On the side of a spraying robot a hinged door closes an opening 666 mm wide (y ±333) and 395 mm high (z 391 to 786 from the floor), flush with the wall, so that the paint tank's hand hole can be reached for daily washing. Two outside hinges take M4 screws at y 313, z 460 ± 14 and 730 ± 14; a quarter-turn lock has its spindle at y −286, z 593, a cam 58 mm long and 12 wide that is put in from outside, and two M3 screws at z 511 and 619. Behind the wall's outer face the hand hole's cap comes within 8 mm at y 0, z 620, and a rubber stop at y −333 to −321, z 700 begins 13.5 mm deep; 200 doors are needed a year.

The cap behind the middle leaves no room for ribs, so the stiffness has to come from the edges. The door is a tray of DC01, 1.9 mm thick, cut by laser, with all four edges turned in by 15 mm. The sheet stays 6 mm clear of the cap.

At 658 × 387 mm it leaves a 4 mm gap all round. The corners stay open, so the edges bend without a weld. The 15 mm depth also works the stop: the turned edge presses 1.5 mm into the rubber, which keeps the lock's cam tight and the door quiet.

The lock needs a 22.5 mm hole with a 14 mm slot running down from it, a keyhole that the cam passes during fitting. Screws can't hold in 1.9 mm of steel, so the hinge and lock holes are sized for M4 and M3 clinch nuts.

The model, in FreeCAD:

```python
"""Side door. y and z are the brief's; the wall's outer face is x = -370, and +x runs into the robot."""

import math

import FreeCAD as App
import Part
from FreeCAD import Vector

X = Vector(1, 0, 0)
CLINCH_HOLE = {3: 4.2, 4: 5.4}
SHEET = 1.9
HALF = 370
DOOR_DEEP = 15
DOOR_GAP = 4
SIDE_DOOR, SIDE_HINGES = (-329, 329, 395, 782), (460, 730)
LOCKS = {"side": (-286, 565)}
LOCK_PIVOT, LOCK_SCREW, CAM_LONG, LOCK_HOLE, KEYHOLE = 28, 54, 58, 22.5, 14


def side(y, z):
    """A point on the wall's outer face."""
    return Vector(-HALF, y, z)


def holes(points, d, depth):
    """Cylinders to cut from the wall's outer face toward +x."""
    return [Part.makeCylinder(d / 2, depth, side(y, z), X) for y, z in points]


def flange(a, b, high, t=SHEET):
    """An edge turned up by a right angle. a to b is its outer corner line, anticlockwise round the plate."""
    along = b - a
    out = along.cross(X).normalize()

    def at(u, v):
        return a + out * u + X * v

    bend, stop = 2 * t, 2 * t + 0.5
    c = math.sqrt(0.5)
    profile = [
        Part.LineSegment(at(-stop, 0), at(-bend, 0)),
        Part.Arc(at(-bend, 0), at(-bend + bend * c, bend - bend * c), at(0, bend)),
        Part.LineSegment(at(0, bend), at(0, high)),
        Part.LineSegment(at(0, high), at(-t, high)),
        Part.LineSegment(at(-t, high), at(-t, bend)),
        Part.Arc(at(-t, bend), at(-bend + t * c, bend - t * c), at(-bend, t)),
        Part.LineSegment(at(-bend, t), at(-stop, t)),
        Part.LineSegment(at(-stop, t), at(-stop, 0)),
    ]
    return Part.Face(Part.Wire([p.toShape() for p in profile])).extrude(along)


def tray(u0, u1, v0, v1, high, t=SHEET):
    """A plate with all four edges turned up, and open corners."""
    bend, stop = 2 * t, 2 * t + 0.5
    plate = Part.makeBox(t, u1 - u0 - 2 * bend, v1 - v0 - 2 * bend, side(u0 + bend, v0 + bend))
    edges = [
        ((u0 + stop, v0), (u1 - stop, v0)),
        ((u1, v0 + stop), (u1, v1 - stop)),
        ((u1 - stop, v1), (u0 + stop, v1)),
        ((u0, v1 - stop), (u0, v0 + stop)),
    ]
    return plate.multiFuse([flange(side(*a), side(*b), high, t) for a, b in edges]).removeSplitter()


def lock_screws(at):
    return [(at[0], at[1] + s * LOCK_SCREW) for s in (-1, 1)]


def lock_holes(at, depth):
    """A keyhole that the lock's cam passes, and the holes of two clinch nuts for its plate."""
    pivot = (at[0], at[1] + LOCK_PIVOT)
    slot = Part.makeBox(depth, KEYHOLE, CAM_LONG + 3, side(at[0] - KEYHOLE / 2, pivot[1] - CAM_LONG - 3))
    slot = slot.makeFillet(2, [e for e in slot.Edges if abs(e.Length - depth) < 1e-6])
    return holes([pivot], LOCK_HOLE, depth) + [slot] + holes(lock_screws(at), CLINCH_HOLE[3], depth)


SIDE_HINGE_Y, SIDE_HINGE_SCREWS = SIDE_DOOR[1] + DOOR_GAP / 2, [(18, -14), (18, 14)]
SIDE_HINGE_NUTS = [(SIDE_HINGE_Y - y, z + dz) for z in SIDE_HINGES for y, dz in SIDE_HINGE_SCREWS]  # in the door


def make_side_door():
    door = tray(*SIDE_DOOR, DOOR_DEEP)
    for tool in lock_holes(LOCKS["side"], SHEET) + holes(SIDE_HINGE_NUTS, CLINCH_HOLE[4], SHEET):
        door = door.cut(tool)
    return door.removeSplitter()


result = make_side_door()
Part.show(result)
```
